- Stands on a moving carriage and holds the base of a sprung table above the axis's fixed cover. Two are used, one along each side.
- Datum: the carriage's top face, 176 mm long and 250 mm wide.
- The cover reaches 105 mm from the centre line, and 43.7 mm up at its screw heads.
- Bolts under the table's base hang 20 mm below it, and drop 6 mm more when the table is pressed down. They travel over the cover.
- M6 screws at 0 and ±65 mm, from below through the carriage and from above through the base.
- A cable chain's bracket, on one of the two: two M6 screws in the outer face, at 45 and 78 mm from the middle, 60 mm up.
- Load: 50 kg on the pair, plus 250 N pressed down up to 185 mm off centre.
- 40 a year.

What sets the height is the hanging bolts, not the cover alone: 43.7 + 20 + 6 = 69.7 mm. I choose 75 mm, so the bolts still pass the cover's screws by 5.3 mm with the table fully down.

The off-centre push adds about 250 x 185 / 235 = 200 N to one riser. With its share of push and weight it carries some 570 N on 176 x 15 mm, or 0.2 MPa. The thickness therefore follows from the threads: 15 mm leaves 4.5 mm each side of an M6 in the edge, and keeps 5 mm of air beside the cover.

It is a plain plate of 6061-T6, milled on both sides and anodised. Three M6 threads, 18 mm deep, enter each long edge. Two more go through the face for the chain's bracket.

The part in build123d (millimetres):

```python
"""X riser."""

import itertools
from build123d import *

UP = (0, 0, 1)
DOWN = (0, 0, -1)
BACK = (0, 1, 0)
CUT = Mode.SUBTRACT


def pm(half, middle=0):
    """The two values that lie half to each side of the middle."""
    return (middle - half, middle + half)


def row(count, pitch, middle=0):
    return tuple(middle + (k - (count - 1) / 2) * pitch for k in range(count))


def grid(*values):
    """Every point that takes one of the given values on each axis."""
    return list(itertools.product(*(v if isinstance(v, tuple) else (v,) for v in values)))


PITCH = {3: 0.5, 4: 0.7, 5: 0.8, 6: 1, 8: 1.25, 10: 1.5, 12: 1.75, 16: 2, 20: 1.5}
TAP_DRILL = {3: 2.5, 4: 3.3, 5: 4.2, 6: 5, 8: 6.8, 10: 8.5, 12: 10.2, 16: 14, 20: 18.5}
PLATE_T = 20
PLINTH_H = 20
BLOCK_H = 40
CARRIAGE_Z = PLINTH_H + BLOCK_H
CARRIAGE_L = {"y": 276, "x": 176}
RISER_T = {"y": 25, "x": 15}
RISER_H = {"y": 38, "x": 75}
RISER_SCREWS = {"y": row(3, 75), "x": row(3, 65)}
X_CHAIN_RISE = 120
CHAIN_BRACKET_SCREWS = ((45, 78), X_CHAIN_RISE + 20)


def block(x, y, z, mode=Mode.ADD):
    """A box that spans x, y and z."""
    with Locations((min(x), min(y), min(z))):
        Box(*(abs(b - a) for a, b in (x, y, z)), align=Align.MIN, mode=mode)


def boss(points, way, d, length, mode=Mode.ADD):
    """A cylinder from each point along way."""
    with Locations(*[Plane(p, z_dir=way).location for p in points]):
        Cylinder(d / 2, length, align=(Align.CENTER, Align.CENTER, Align.MIN), mode=mode)


def drill(points, way, d, depth):
    boss(points, way, d, depth, CUT)


def tap(points, way, size, depth):
    """A blind thread, drilled three pitches deeper."""
    drill(points, way, size, depth)
    drill(points, way, TAP_DRILL[size], depth + 3 * PITCH[size])


t, h = RISER_T["x"], RISER_H["x"]
with BuildPart() as plate:
    block(pm(CARRIAGE_L["x"] / 2), pm(t / 2), (0, h))
    tap(grid(RISER_SCREWS["x"], 0, 0), UP, 6, 18)
    tap(grid(RISER_SCREWS["x"], 0, h), DOWN, 6, 18)
    drill(grid(CHAIN_BRACKET_SCREWS[0], -t / 2, CHAIN_BRACKET_SCREWS[1] - CARRIAGE_Z - PLATE_T), BACK, 6, t)

result = plate.part
```
